- Purpose: decoration low on the side of a toy robot's track. It should look like two silver road rollers joined by a rocker arm.
- Datum: midway between the two rollers, on the seat plane of the pod (black ABS).
- Two seats, 7.6 mm apart: flat rings, 6.8 mm outside and 4.8 mm inside.
- Each ring surrounds a recess 2 mm deep. A hole in its floor is 2.4 mm in diameter and 3 mm deep.
- The inner edge of the track runs 4.2 mm below the rollers' centres.
- Nothing moves. A child may pull at it with 90 N, and it must never come off.
- The silver must not chip.
- 800,000 pieces a year, placed by hand.

Two loose rollers and a rocker would mean three tiny pieces to place. I make them one moulding in silver ABS, which welds to the pod with solvent.

Each roller is 6.8 mm across, so 0.8 mm stays open between them and 0.8 mm above the track's edge. The rocker bridges them. It is 1.5 mm thick and stands 0.5 mm above the rollers' rims, so it reads as a separate part. Three eyes with dimples 0.4 mm deep suggest its pivots.

Two pegs of 2.32 mm set both position and angle, so it cannot go in crooked. On the rollers' centres, though, they would fit the same holes with the part turned half round, its third eye down. So I set the pegs 0.5 mm above the centres, and ask the pod's designer to move their holes, and the bosses behind these, up by as much; the part fits only a pod with that change. Upside down, the part then stands at least 2 mm off its seats, and the worker sees it before it is welded. The rings and pegs give about 72 mm² of weld: 90 N makes 1.2 MPa, to be confirmed by a pull test.

The part in CadQuery (millimetres):

```python
"""Bogie trim. Two rollers under a three-eyed rocker; X is up."""

import cadquery as cq

SIDES = (1, -1)  # the two rollers, on either side of the datum along Y
PANEL = 59
TRIM_SEAT = 61
BOGIE_SPAN = 7.6
BOGIE_R = 3.4
TRIM_PEG = 2.4
PEG_RISE = 0.5  # the pegs lie this far above the rollers' centres, and the pod's holes must be moved to match, so that the trim doesn't seat upside down


def turned(points, at=(0, 0, 0)):
    """A solid turned about the vertical through at, from (radius, height) corners."""
    return cq.Workplane("XZ", origin=at).polyline(points).close().revolve(360, (0, 0, 0), (0, 1, 0))


def trim_peg(at=(0, 0)):
    return turned([(0, 0), (TRIM_PEG / 2 - 0.04, 0), (TRIM_PEG / 2 - 0.04, -2.5), (TRIM_PEG / 2 - 0.3, -2.9), (0, -2.9)], (*at, PANEL - TRIM_SEAT))


ends = [(0, s * BOGIE_SPAN / 2) for s in SIDES]
eyes = [(-0.3, -BOGIE_SPAN / 2), (2.9, 0), (-0.3, BOGIE_SPAN / 2)]
trim = (
    cq.Workplane("XY")
    .polyline([(-1.8, -3.6), (1.1, -4), (1.7, -2), (3.3, -1), (3.3, 1), (1.7, 2), (1.1, 4), (-1.8, 3.6)])
    .close()
    .extrude(1.5)
    .union(cq.Workplane("XY").pushPoints(eyes[::2]).circle(1.5).extrude(1.5))
    .union(cq.Workplane("XY").center(*eyes[1]).circle(1.25).extrude(1.5))
    .faces(">Z")
    .workplane(origin=(0, 0, 1.5))
    .pushPoints(eyes)
    .circle(0.9 / 2)
    .cutBlind(-0.4, taper=5)
)
for at in ends:
    roller = turned([(0, -2), (BOGIE_R - 1.15, -2), (BOGIE_R - 1.1, 0), (BOGIE_R, 0), (BOGIE_R - 0.1, 1), (2.3, 1), (1.9, 0.3), (0, 0.3)], (*at, 0))
    trim = trim.union(roller).union(trim_peg((PEG_RISE, at[1])))

result = trim
```
